A servo motor in a nutrunner spindle needs an end piece that carries its rear bearing and angle sensor and joins motor to rear housing. Stations are forward from the housing's front face; angles run from +x toward +y.

- Housing: 42 mm bore, 50 mm outside; keyway at 180°, station −3.
- Motor tube: starts at +5, 47 mm bore 8.5 mm deep, 50 mm outside; notch at 90°, +7.5.
- Bearing 10 × 22 × 6 at +5 to +11, floating, with a 1.4 mm wave washer (25 N) behind.
- Resolver stator 26.5 × 16, rear end at −19.2, clamped from behind by three M2.5 studs on 16.5 mm radius at 90°, 210°, 330°.
- Six M3 through bolts on 21 mm radius, from 45° every 60°.
- Three M4 tie screws on 16.7 mm radius at 30°, 150°, 270°, tips at −0.8, in 5 mm insulating tubes.
- Two lead passages for 5 mm sleeves; an M3 earth point.
- 1,000 yearly.

Bearing, sensor and both pilots must share one axis, so I turn them in one piece of 6061 and drill it from the rear. A 5 mm collar, 50 mm across, fills the gap between housing and tube.

The resolver's seat is 15.8 mm deep for a 16 mm stator. The stator stands 0.2 mm proud, so the clamp bears on it and not on the shield. The 22 mm bearing bore runs out to the front, so the bearing can slide in with the rotor.

The six M3 heads sit in pockets that end 3.5 mm into the collar. A 3 mm head is then 0.5 mm below its rear face, and the housing closes over it. The M4 threads start 8 mm down, below seats for the insulating tubes, and hold 10.2 mm of screw. Two 2 mm pins, pressed into reamed seats, clock the housing and tube. The 5 mm lead holes lie at 60° and 120°, the earth thread at 0°, all between the screws. Threads and seats are masked from anodising to keep the earth path bare.

The part in FreeCAD (millimetres):

```python
"""Rear shield. z runs forward from its rear face, which lies 19 mm behind the housing's front face.

Stations in the code count from the spindle's rear end, which puts the housing's front face at 95.
"""

import math
import FreeCAD as App
import Part
from FreeCAD import Vector

RUN = 0.05  # play of the two pilots, on the diameter
LEAD = 0.5  # lead-in of bores and spigots
EDGE = 0.3  # broken outer edges
CLEARANCE = {2: 2.2, 2.5: 2.9, 3: 3.4, 4: 4.5, 6: 6.4, 8: 8.4}
TAP_DRILL = {2: 1.6, 2.5: 2.05, 3: 2.5, 4: 3.3, 5: 4.2, 6: 5, 8: 6.8}
KEY_SEAT_D = 1.985
KEY_DEPTH = 3.5
MOTOR_AT = 95
TUBE_AT = 100
BODY_D = 50
REAM_SPARE = 0.7
DRILL_SPARE = 1.5
REAR_PILOT_D = 42
TIE_R = 16.7
TIE_ANGLES = (30, 150, 270)
TIE_TUBE_D = 5
TIE_TUBE_SEAT_L = 8
TIE_THREAD_END = 20
HOUSING_KEY_AT = MOTOR_AT - 3
TUBE_PILOT_D = 47
REAR_SPIGOT_L = 8
TUBE_KEY_IN = 2.5
THROUGH_R, THROUGH_SEAT_AT, THROUGH_HEAD_D = 21, 98.5, 6  # M3 through bolts, in grooves of the stator
MOTOR_BOLT_ANGLES = (45, 165, 285)
MOUNT_BOLT_ANGLES = (105, 225, 345)
RESOLVER_AT = 76
RESOLVER_D = 26.5
RESOLVER_L = 16
RESOLVER_PROUD = 0.2
REAR_BEARING_AT = 100
CLAMP_R = 16.5
CLAMP_ANGLES = (90, 210, 330)
CLAMP_END = RESOLVER_AT - RESOLVER_PROUD
LEAD_HOLE_D = 5
LEAD_R = 17
LEAD_ANGLES = (60, 120)
EARTH_ANGLE = 0

Z = Vector(0, 0, 1)


def polar(radius, degrees):
    return radius * math.cos(math.radians(degrees)), radius * math.sin(math.radians(degrees))


def contour(corners, start, outer):
    """Radius and z of a run of corners, with its chamfers cut."""
    run = [(c[0] / 2, c[1] - start) for c in corners]
    run = [(0 if outer else 99, run[0][1]), *run, (0 if outer else 99, run[-1][1])]
    points = []
    for before, here, after, corner in zip(run, run[1:], run[2:], corners):
        for other in (before, after) if len(corner) > 2 else ():
            part = corner[2] / math.dist(here, other)
            points.append((here[0] + (other[0] - here[0]) * part, here[1] + (other[1] - here[1]) * part))
        points += [here] * (len(corner) == 2)
    return points


def revolved(points):
    """A solid of revolution about z, from the radius and z of its section's corners."""
    corners = [Vector(r, 0, z) for r, z in points]
    return Part.Face(Part.makePolygon(corners + corners[:1])).revolve(Vector(), Z, 360)


def turned(outside, inside):
    """A turned ring from its half section, rear to front. Corners are (diameter, station) or (diameter, station, chamfer)."""
    start = outside[0][1]
    return revolved(contour(outside, start, True) + contour(inside, start, False)[::-1])


def point_of(d, angle=140):
    """The length of a drill's point."""
    return d / 2 / math.tan(math.radians(angle / 2))


REAR_SHIELD_END = TUBE_AT + REAR_SPIGOT_L
RESOLVER_SEAT_END = CLAMP_END + RESOLVER_L
REAR_SHIELD = (
    [(REAR_PILOT_D - RUN, RESOLVER_AT, LEAD), (REAR_PILOT_D - RUN, MOTOR_AT), (BODY_D, MOTOR_AT, EDGE), (BODY_D, TUBE_AT, LEAD),
     (TUBE_PILOT_D - RUN, TUBE_AT), (TUBE_PILOT_D - RUN, REAR_SHIELD_END, LEAD)],
    [(RESOLVER_D, RESOLVER_AT, EDGE), (RESOLVER_D, RESOLVER_SEAT_END), (17.5, RESOLVER_SEAT_END), (17.5, REAR_BEARING_AT - 1.4),
     (22, REAR_BEARING_AT - 1.4), (22, REAR_SHIELD_END, 1)],  # a 6900 bearing floats in it
)
TIES = [polar(TIE_R, a) for a in TIE_ANGLES]
CLAMPS = [polar(CLAMP_R, a) for a in CLAMP_ANGLES]
LEAD_HOLES = [polar(LEAD_R, a) for a in LEAD_ANGLES]
EARTH = polar(LEAD_R, EARTH_ANGLE)
MOTOR_BOLTS, MOUNT_BOLTS = [[polar(THROUGH_R, a) for a in angles] for angles in (MOTOR_BOLT_ANGLES, MOUNT_BOLT_ANGLES)]
REAR_KEYS = [(180, REAR_PILOT_D, HOUSING_KEY_AT), (90, TUBE_PILOT_D, TUBE_AT + TUBE_KEY_IN)]  # direction, pilot and station
SHIELD_THREADS = [(4, TIE_THREAD_END, TIES), (2.5, 6.5, CLAMPS), (3, 7, [EARTH])]  # size, depth, places


def blind_hole(d, depth, drill=None, spare=DRILL_SPARE):
    """A tapped or reamed hole up from z = 0, with the drill's run-out above it."""
    drill = drill or TAP_DRILL[d]
    return revolved([(0, 0), (d / 2, 0), (d / 2, depth), (drill / 2, depth), (drill / 2, depth + spare), (0, depth + spare + point_of(drill))])


def reaming_drill(d):
    return round(d - 0.2, 1)


def reamed_hole(d, depth):
    return blind_hole(d, depth, reaming_drill(d), REAM_SPARE)


def key_placement(direction, pilot, station, start=0.0):
    """On the pilot's surface, with z pointing at the axis."""
    inward = Vector(*polar(1, direction + 180), 0)
    return App.Placement(Vector(*polar(pilot / 2, direction), station - start), App.Rotation(Z, inward))


THROUGH_L = REAR_SHIELD_END - RESOLVER_AT + 2

holes = []
for x, y in LEAD_HOLES:
    holes.append(Part.makeCylinder(LEAD_HOLE_D / 2, THROUGH_L, Vector(x, y, -1)))
for d, depth, places in SHIELD_THREADS:
    for x, y in places:
        holes.append(blind_hole(d, depth).translated(Vector(x, y, 0)))
for x, y in TIES:
    holes.append(Part.makeCylinder(TIE_TUBE_D / 2, TIE_TUBE_SEAT_L, Vector(x, y, 0)))
for x, y in MOTOR_BOLTS + MOUNT_BOLTS:
    holes.append(Part.makeCylinder(THROUGH_HEAD_D / 2, THROUGH_SEAT_AT - RESOLVER_AT, Vector(x, y, 0)))
    holes.append(Part.makeCylinder(CLEARANCE[3] / 2, THROUGH_L, Vector(x, y, -1)))
for key in REAR_KEYS:
    holes.append(reamed_hole(KEY_SEAT_D, KEY_DEPTH).transformed(key_placement(*key, RESOLVER_AT).toMatrix()))

# the seam of the turned faces goes where a bolt's groove removes it from the pilot
shield = turned(*REAR_SHIELD).rotated(Vector(), Z, MOTOR_BOLT_ANGLES[0])
for hole in holes:
    shield = shield.cut(hole)

result = shield
Part.show(result)
```
